Lightning surges on the 6 kV side should jump through open air, not along the glaze of the bushings. Each bushing therefore gets a pair of spark horns, and I need the live one.

Measure from the bushing's vertical stem and from the cover's top. The horn sits round the M12 stem on a flat brass cap at height 236. A washer clamps it from above; its recess is 25.4 mm wide, 4 deep and open to the outside. It may be turned on the stem before tightening.

The earthed horn is an upright 6 mm rod whose top is at height 86. It stands 145 mm from the stem at the middle bushing and 135 at the outer two. The gap must be 108 mm at all three. The porcelain's sheds are 134 in diameter.

It carries the arc, and its eye passes the nut's clamping force from the washer to the cap, which squeezes the bushing's oil seal. Indoor air, -25 to +40 °C. Yearly need: 600.

The gap is the whole purpose, so the tip's place comes first. One shape has to serve earthed horns at 135 and 145 mm, so I put the tip 140 from the stem. It stands 195 above the cover, and the nearest edges of the two rods are then 108 mm apart at every bushing. The arc also starts about 70 mm outside the sheds.

A bent 6 mm steel rod does this with no tooling beyond a bender. Zinc keeps rust off.

From the stem the rod runs level for 114 mm, then slants down at 60° and drops 44. The slant brings the end, rather than the rod's side, nearest to the earthed horn.

The eye is 13 mm inside for the M12 stem and 25 outside. It is left open, just over half a turn with a short straight tail, so it needs no weld. The washer's 25.4 mm recess keeps it from spreading under the nut.

The part in OpenSCAD (millimetres):

```openscad
// Upper horn, the live one. The origin is on the stem's axis at the middle of the rod's
// thickness, 239 mm above the cover's top; Z is up and the horn reaches toward -Y.

$fn = 96;

HORN_D = 6;
HORN_REACH = 114;
HORN_DROP = 44;
HORN_SLANT = 60;
HORN_EYE_R = 9.5;
HORN_BEND = 10;
HORN_EYE_ANGLE = 190;
HORN_TAIL = 8;

eps = 0.01;
bend_setback = HORN_BEND * tan(HORN_SLANT / 2);
shank_length = HORN_REACH - bend_setback;
drop_length = HORN_DROP / sin(HORN_SLANT) - bend_setback;

// Round wire bent about the z axis, from +x
module bent_wire(radius, angle) {
    rotate_extrude(angle = angle)
        translate([radius, 0])
            circle(d = HORN_D);
}

// Straight wire along +y, reaching back by eps into the bend before it
module straight_wire(length) {
    translate([0, -eps, 0])
        rotate([-90, 0, 0])
            cylinder(d = HORN_D, h = length + eps);
}

module eye() {
    bent_wire(HORN_EYE_R, HORN_EYE_ANGLE);
    rotate([0, 0, HORN_EYE_ANGLE])
        translate([HORN_EYE_R, 0, 0])
            straight_wire(HORN_TAIL);
}

module shank() {
    translate([HORN_EYE_R, eps, 0])
        rotate([90, 0, 0])
            cylinder(d = HORN_D, h = shank_length + 2 * eps);
}

// Bend at the end of the shank and the slanted drop after it
module drop() {
    translate([HORN_EYE_R, -shank_length, -HORN_BEND])
        rotate([90, 0, 90])
            rotate([0, 0, 90]) {
                bent_wire(HORN_BEND, HORN_SLANT);
                rotate([0, 0, HORN_SLANT])
                    translate([HORN_BEND, 0, 0])
                        straight_wire(drop_length);
            }
}

union() {
    eye();
    shank();
    drop();
}
```
